The filler cap of a 10 litre spray tank needs a seal.

The tank's neck is 72 mm outside and 67.6 mm inside, with a flat rim. When the cap is screwed home, its flat roof stops 2.1 mm above that rim. Just under the roof the cap has a plain land 1 mm high and 72.6 mm in diameter. An air valve sits in the middle of the roof, in a recess 20 mm wide, and must stay open.

The seal has to stay in the cap when it is taken off and close with light hand effort, about 50 N of squeeze. It must also cope with a moulded rim that isn't perfectly flat. It lives in pesticide and is handled with gloves many times a day. Yearly need: 20,000.

The moulded rim is uneven, and the closing force is small, so a soft flat ring suits better than solid rubber. Closed-cell polyethylene foam resists the chemicals and doesn't soak them up.

It is 3 mm thick and closes to 2.1 mm, a squeeze of 30%. The rim touches it over π/4 × (72² - 67.6²) = 482 mm², so 50 N gives about 0.1 MPa. That is within what the foam takes up by hand.

The outside is 76 mm, so that the cap's thread keeps the ring in. A 73 mm ring, pressed into the land, would be only 0.4 mm over it: a steel-rule die cuts foam to about ±0.5 mm, so some rings would be smaller than the land and drop out. Below the land the cap's bore widens to 76.4 mm, and the thread then narrows it to 72.6 mm again. The cap's designer is asked to run the wider bore right up to the roof in place of the land, so that the ring can lie flat there. It is pressed in past the thread's crests, which then hold it in by 1.7 mm all round, or by just over 1.4 mm if it is cut 0.5 mm small. A ring that comes away from the roof rests on the crests until the neck lifts it again. The 60 mm hole leaves almost 4 mm of foam inside the neck's edge, which allows for an off-centre cap, and keeps well clear of the air valve. The ring is cut from sheet on a steel-rule die.

CAD program (CadQuery, mm):

```python
"""Cap seal."""

import cadquery as cq

NECK_D = 72
SEAL_T = 3

RUN_OUT_D = 76.4  # the cap's wider bore, between its roof and its thread
outside = RUN_OUT_D - 0.4  # the thread's crests, at 72.6, hold the ring in
bore = NECK_D - 12
height = SEAL_T

result = cq.Workplane("XY").circle(outside / 2).circle(bore / 2).extrude(height)
```
